- Carries the worm reducer that turns a 5 t welding turntable through a pinion.
- Datum: the reducer's upright output axis, on this part's top face.
- Reducer foot: within x ±132 and y -248 to 134. Its M16 bolts stand at (±56, -228) and (±112, 112).
- The reducer is slid along x to set the gear backlash. An adjusting bar sits against the +x end, with two M10 bolts at y ±22, 10 below the top face.
- Below are two upright plates, 15 thick, along x from -168 to 137. Their outer faces lie at y -270 and y 150. A cross plate joins them near x -11.
- The top face must lie parallel to the table's bearing seat, 285 below it.
- The frame's deck covers this part up to x -68. Its ribs leave 190 clear above the top face; the +x side is open.
- Worst load: 27.1 kN of tooth force, 315 above the face. One way of turning it acts along +y; the other way it is 21.4 kN along -y with 16.7 kN along +x.
- 60 a year, in a dusty welding shop.

Along +y the tooth force tips the reducer with 27.1 x 0.315 = 8.5 kN m. The bolts lie about 360 mm from the foot's opposite edge, so a pair shares 24 kN, or about 12 kN each. The other way, 21.4 x 0.315 = 6.7 kN m puts about 9 kN on each bolt at y 112, and 16.7 x 0.315 = 5.3 kN m tips the reducer toward +x as well. Even if the bolt at (-112, 112) took all of that, 244 mm from the foot's +x edge, it would carry 9 + 22 = 31 kN. M16 threads straight into a 20 mm plate carry that, and no nuts have to be reached from below.

The plate is S235, 305 x 420, cut to the outline of the two uprights and welded to them. Welding pulls it out of flat, so it starts thicker. The top is faced and the holes are tapped only in the finished frame, with the bearing seat as datum. That keeps the pinion upright to the ring. It takes a right-angle head, brought in from the +x side, as the deck covers part of the face.

Two M10 threads, 20 deep, enter the +x edge at half its thickness for the adjusting bar.

The part in build123d (millimetres):

```python
"""Stand top. About the reducer's output axis, with z = 0 on the underside, 20 below the brief's datum; it is faced and tapped in the welded frame, with the bearing seat as datum."""

from math import sqrt
from build123d import *

GEAR_M = 5
RING_TEETH = 135
PINION_TEETH = 20
PLATE_T = 20
STAND_FROM = 200
STAND_TO = 505
STAND_FRONT = -150
STAND_BACK = 270
JACK_BOLTS = 44
JACK_THREAD = 20
MESH = GEAR_M * (RING_TEETH + PINION_TEETH) / 2
OUT_Y = 120
OUT_X = sqrt(MESH**2 - OUT_Y**2)
FOOT_HOLES = [(x, y) for x0, y in ((56, -228), (112, 112)) for x in (-x0, x0)]
PITCH = {3: 0.5, 4: 0.7, 5: 0.8, 6: 1, 8: 1.25, 10: 1.5, 12: 1.75, 16: 2}
X = Vector(1, 0, 0)
Z = Vector(0, 0, 1)
ORIGIN = (0, 0, 0)
ADD = Mode.ADD
CUT = Mode.SUBTRACT
STANDING = (Align.CENTER, Align.CENTER, Align.MIN)


def at(point, along=Z, x=None):
    """A place whose z axis points along the given way."""
    return Location(Plane(origin=point, z_dir=along, x_dir=x))


def both(size):
    return (-size / 2, size / 2)


def outline(points, plane=Plane.XY, radius=0):
    with BuildSketch(plane) as sketch:
        Polygon(*[p[:2] for p in points], align=None)
        if radius:
            fillet(sketch.vertices(), radius)
    return sketch.sketch


def slab(points, thickness, plane=Plane.XY, radius=0, mode=ADD):
    extrude(outline(points, plane, radius), thickness, dir=plane.z_dir, mode=mode)


def block(xs, ys, zs, radius=0, mode=ADD):
    """A box between limits, with its upright edges rounded."""
    slab([(xs[0], ys[0]), (xs[1], ys[0]), (xs[1], ys[1]), (xs[0], ys[1])], zs[1] - zs[0], Plane.XY.offset(zs[0]), radius, mode)


def rod(diameter, length, places=(ORIGIN,), along=Z, mode=ADD):
    with Locations(*[at(p, along) for p in places]):
        Cylinder(diameter / 2, length, align=STANDING, mode=mode)


def drill(diameter, depth, places=(ORIGIN,), along=Z):
    rod(diameter, depth, places, along, CUT)


def tap(size, depth, places, along):
    """Blind tapped holes, drilled three pitches deeper than their thread."""
    core, bottom = (size - PITCH[size]) / 2, depth + 3 * PITCH[size]
    section = outline([(0, 0), (size / 2, 0), (size / 2, depth), (core, depth), (core, bottom), (0, bottom + 0.6 * core)], Plane.XZ)
    add([at(p, along) * Solid.revolve(section.face(), 360, Axis.Z) for p in places], mode=CUT)


JACK_HOLES = [(STAND_TO - OUT_X, y, PLATE_T / 2) for y in both(JACK_BOLTS)]

with BuildPart() as top:
    block((STAND_FROM - OUT_X, STAND_TO - OUT_X), (STAND_FRONT - OUT_Y, STAND_BACK - OUT_Y), (0, PLATE_T))
    drill(16, PLATE_T, FOOT_HOLES)  # M16
    tap(10, JACK_THREAD, JACK_HOLES, -X)

result = top.part
```
